Every folding propeller blade of a six-rotor drone swings on one of these pivots, 24,000 a year. Heights count from the top of the hub's boss. The hub has an 8 mm seat 2 mm deep, and below it an M5 thread 6 mm long. Above the boss come a washer, the blade's bronze bush (8.03 mm bore, 12 mm long, starting at 0.5 mm), another washer and a wave spring that must keep its 0.7 mm gap. A strap 2.5 mm thick with an 8 mm hole lies at 13.7 mm and supports the pivot's upper end. At full speed the blade pulls sideways with 2.0 kN. Neighbouring screws leave a circle 22 mm across free above the strap. It works outdoors in spray, and the blade must turn freely by hand.

The pivot needs a smooth shoulder, a thread and a head in one corrosion-resistant piece. At 24,000 a year, 304 stainless is cold-headed, the thread rolled and only the shoulder ground.

The shoulder is 7.97 mm, a close running fit in the bush and in both 8 mm seats. It is 18.3 mm long: 2 mm sunk in the hub, then up to 0.1 mm above the strap. It bottoms in the hub before the head touches the strap, so tightening cannot crush the spring's gap or lock the blade.

With both ends held, each shear plane carries 1 kN on 50 mm², or 20 MPa. Bending between the supports gives about 100 MPa. The M5 end only holds the bolt down. It is 5.9 mm long, just short of the hub's underside, with a relief under the shoulder. That relief is 3.7 mm thick and 0.8 mm long, and is turned before the thread is rolled. The hub's M5 thread is only 4.13 to 4.33 mm wide inside: a relief left at the 4.48 mm of the blank for rolling would jam at its mouth and hold the shoulder up to 0.8 mm off its seat.

The head is 15 mm across and 3 mm high, with a 4 mm hexagon socket, and stays inside the free circle.

The model, in CadQuery:

```python
"""Blade bolt. A shoulder bolt with an M5 end; z = 0 is under its head."""

import math

import cadquery as cq

BELL_TOP = 41
HUB_BOSS = 8
BLADE_ROOT_T = 12
WASHER_T, STRAP_T, WAVE_GAP = 0.5, 2.5, 0.7               # a light wave spring sets the blade's friction
BLADE_Z = BELL_TOP + HUB_BOSS + WASHER_T + BLADE_ROOT_T / 2
STRAP_Z = BLADE_Z + BLADE_ROOT_T / 2 + WASHER_T + WAVE_GAP

PIVOT_HOLE = 8
BOLT_SINK = 2
BOLT_D, BOLT_HEAD_D, BOLT_HEAD_H, BOLT_THREAD_L, BOLT_KEY, BOLT_KEY_DEPTH = PIVOT_HOLE - 0.03, 15, 3, 5.9, 4, 2.4
BOLT_Z = STRAP_Z + STRAP_T + 0.1
BOLT_SHOULDER = BOLT_Z - BELL_TOP - HUB_BOSS + BOLT_SINK
BOLT_HEAD = [(BOLT_HEAD_D / 2, 0), (BOLT_HEAD_D / 2, 1), (6.2, 2.1), (3.6, BOLT_HEAD_H)]

tip = -BOLT_SHOULDER - BOLT_THREAD_L
# The relief under the shoulder, 3.7 thick, passes inside the hub's M5 thread
profile = [
    (0, tip),
    (2.5, tip),
    (2.5, -BOLT_SHOULDER - 0.8),
    (1.85, -BOLT_SHOULDER - 0.8),
    (1.85, -BOLT_SHOULDER),
    (BOLT_D / 2, -BOLT_SHOULDER),
    (BOLT_D / 2, 0),
    *BOLT_HEAD,
    (0, BOLT_HEAD_H),
]
key = (
    cq.Workplane("XY", origin=(0, 0, BOLT_HEAD_H))
    .polygon(6, BOLT_KEY / math.cos(math.pi / 6))
    .extrude(-BOLT_KEY_DEPTH)
)

result = (
    cq.Workplane("XZ")
    .polyline(profile)
    .close()
    .revolve(360, (0, 0), (0, 1))
    .cut(key)
)
```
